Before measuring, a touch probe finds its own stylus by touching a 19 mm ceramic sphere that must stand still on the machine's table. The post carries that sphere. Below it is a steel base whose top lies 16 mm above the table; an M8 screw comes up through it and stands 13 mm proud. Above, the sphere has an M6 stem 8 mm long with a 9 mm shoulder, and its middle sits 13.5 mm over the post. With the stylus level, the probe can go no lower than 79 mm above the table, and it needs at least 20 mm to spare. Touches push sideways with up to 1 N, and the sphere should give no more than 0.2 µm. One goes with each of 200 machines a year.

The sphere's middle must stand at least 99 mm above the table. A post 90 mm tall puts it at 16 + 90 + 13.5 = 119.5 mm, so a level stylus can touch above and below the equator.

Stiffness sets the diameter. In steel, 24 mm across, the post and stem give about 0.1 µm at the sphere under 1 N. At 16 mm it would be five times as much, and over the limit.

The top 6 mm taper to a flat 10 mm across. That still seats the 9 mm shoulder, and keeps the post's rim away from a stylus that reaches under the sphere.

It is turned from C45 bar in one simple profile, tapped M8 below and M6 above, both blind, and blackened against rust. The M8 thread is 15 mm deep, so the screw clamps before it bottoms. A small chamfer at the foot lets the post sit flat on its base.

A plain post could be fastened neither to its base nor to the sphere, so both threaded holes lie on its axis: M8, 15 mm deep, in the foot, and M6, 10 mm deep, in the top, with core holes that run 3.75 and 3 mm deeper. The screw's 13 mm and the sphere's 8 mm stem each leave 2 mm of thread free.

CAD program (CadQuery, mm):

```python
"""Sphere post. z counts up from its foot, which stands 16 mm above the table."""

import cadquery as cq

POST_D = 24
POST_H = 90
# Blind threads on the post's axis, for the base's screw and the sphere's stem: mouth, direction, diameter, depth, pitch
BORES = [((0, 0, 0), (0, 0, 1), 8, 15, 1.25), ((0, 0, POST_H), (0, 0, -1), 6, 10, 1)]
RUN_OUT = 3  # pitches of core hole under a blind thread
FRONT = "XZ"  # x across, z up; it looks toward -y


def holes(piece):
    """Cuts the threaded holes that BORES lists, each with its core hole."""
    for at, along, d, depth, pitch in BORES:
        mouth = cq.Workplane(cq.Plane(origin=at, xDir=(1, 0, 0), normal=along))
        thread = mouth.circle(d / 2).extrude(depth)
        core = mouth.circle((d - pitch) / 2).extrude(depth + RUN_OUT * pitch)
        piece = piece.cut(thread).cut(core)
    return piece


SPHERE_POST = [(0, 0), (POST_D / 2 - 0.5, 0), (POST_D / 2, 0.5), (POST_D / 2, POST_H - 6), (5, POST_H), (0, POST_H)]


def make_sphere_post():
    post = cq.Workplane(FRONT).polyline(SPHERE_POST).close().revolve(360, (0, 0), (0, 1))
    return holes(post)


result = make_sphere_post()
```
